Two levers in a tape feeder rock on fixed pivots: the hand lever, and the lever that presses a film wheel into its mate. One pivot design must serve both. Datum: the face of the frame's boss.
- Frame: aluminium, with a 4 mm reamed bore. At the thinner place it is 6.4 mm deep, and a plate covers its far end.
- Lever: 1.5 mm sheet with a 6 mm reamed hole. It must turn freely and stay on.
- Side load: up to about 40 N, when the hand lever is pushed.
- Tilting: the film wheel sits 8 mm out of the lever's plane and adds about 100 N·mm.
- Motion: up to 47° each way, five times a second.
- Room air with paper dust, light grease at service.
- 6,000 a year, two per feeder.

A headed, stepped pin does the whole job in one piece. It is turned from free-cutting steel in one chucking and nickel plated.

The stem is 4.03 mm in a 4 mm bore, a heavy press fit that needs no thread or clip. It stretches the bore by up to 0.03 / 4 = 0.75%, so the aluminium yields a little there, but cast aluminium breaks only at about 3%. The stem is 6 mm long, so it ends 0.4 mm short of the cover plate at the thinner place.

The journal is 5.95 mm in diameter and 1.7 mm long. That gives the 1.5 mm lever 0.2 mm of end play. Bearing pressure is 40 / (6 × 1.5) = 4.4 MPa.

The wheel's offset load tries to tip the lever, and a thin sheet cannot resist that in its own hole. The head is therefore 11.5 mm across, and the lever bears on its rim and on the boss.

CAD program (build123d, mm):

```python
"""Lever pivot."""

from build123d import *

STRIP = 1.5
PLAY, GRIP = 0.05, 0.03                  # off a running shaft; on a pressed one


def turned(start, *steps, hole=0, ends=(0.3, 0.3)):
    """A round piece along z from start: (diameter, length) steps, (diameter, length, far diameter) cones, and a chamfer at each end."""
    corners, z = [(hole / 2, start)], start
    for diameter, length, *far in steps:
        corners += [corner for corner in ((diameter / 2, z), ((far or [diameter])[0] / 2, z + length)) if corner not in corners]
        z += length
    with BuildPart() as piece:
        with BuildSketch(Plane.XZ) as section:
            Polygon(*corners, (hole / 2, z), align=None)
            for corner, size in zip((corners[1], corners[-1]), ends):
                if size:
                    chamfer(section.vertices().sort_by_distance(corner)[0], size)
        revolve(axis=Axis.Z)
    return piece.part


result = turned(-6, (4 + GRIP, 6), (6 - PLAY, STRIP + 0.2), (11.5, 1.5))
```
